- The face that holds a 600 x 400 mm sack down on a gripper's forks.
- It lies under a folded steel channel, 72 wide, 428 long and 3 mm thick in its floor.
- Above the channel's middle is a guided cylinder's tooling plate, 44 x 110 and 12 thick, with four M8 threads at 26 mm across and 44 mm along. The channel has clearance holes to match.
- The channel also has two 6.6 mm holes on its centre line, 135 mm to either side of the middle, reached from above.
- Force: 240 N in use, 480 N if the regulator fails.
- Side guides pass 49 mm from the bar's centre line.
- Nothing may catch the paper. 24 a year.

Flat aluminium bar of 80 x 10, sawn to the channel's 428 mm, gives a broad smooth face for little mass on a moving slide. It stands 4 mm out past the channel on each side, so the sack meets the bar and not the sheet's edges, and it passes the side guides with 9 mm to spare.

The ends overhang the tooling plate by 159 mm. With 480 N spread over the length, the bar alone would see 14 N m there, 11 MPa, and bend about 0.2 mm at its ends. The channel stiffens it further.

Four countersunk M8 screws go up through bar and channel into the tooling plate and clamp all three. Their heads sink flush, so that no paper catches. Further out the bar has two M6 threads for screws from above, which keep it tight to the channel. All holes are worked from the sack's side.

Left as sawn and drilled, the bar would catch or cut the paper: on square lower edges, on the sharp corners of its ends, and where the M6 threads open into the face. So the four upright corners have a radius of 5 mm, the lower edges one of 2 mm all round, and the threads' lower mouths a countersink to 7 mm.

CAD program (build123d, mm):

```python
"""Presser bar."""

from build123d import *

CLEAR = {5: 5.5, 6: 6.6, 8: 9, 10: 11}
SUNK_HEAD = 2.24  # ISO 10642: head over thread
CHANNEL_L = 428
SOLE_W, SOLE_T, SOLE_SCREW_Y = 80, 10, 135
SOLE_CORNER_R, SOLE_EDGE_R, SOLE_THREAD_MOUTH = 5, 2, 7  # so that no paper catches
SLIDE_PLATE_SCREWS = (26, 44)
LOW = (Align.CENTER, Align.CENTER, Align.MIN)
FLIP = Rotation(180, 0, 0)
CORNERS = [(sx, sy) for sx in (-1, 1) for sy in (-1, 1)]
TOOLING_SCREWS = [(sx * SLIDE_PLATE_SCREWS[0] / 2, sy * SLIDE_PLATE_SCREWS[1] / 2) for sx, sy in CORNERS]
SOLE_SCREWS = [(0, -SOLE_SCREW_Y), (0, SOLE_SCREW_Y)]

with BuildPart() as bar:
    Box(SOLE_W, CHANNEL_L, SOLE_T, align=LOW)
    fillet(bar.edges().filter_by(Axis.Z), SOLE_CORNER_R)
    fillet(bar.edges().group_by(Axis.Z)[0], SOLE_EDGE_R)  # round the sack's side
    with Locations(FLIP):
        with Locations(*TOOLING_SCREWS):
            CounterSinkHole(CLEAR[8] / 2, SUNK_HEAD * 8 / 2, counter_sink_angle=90)
        with Locations(*SOLE_SCREWS):
            CounterSinkHole(6 / 2, SOLE_THREAD_MOUTH / 2, counter_sink_angle=90)

result = bar.part
```
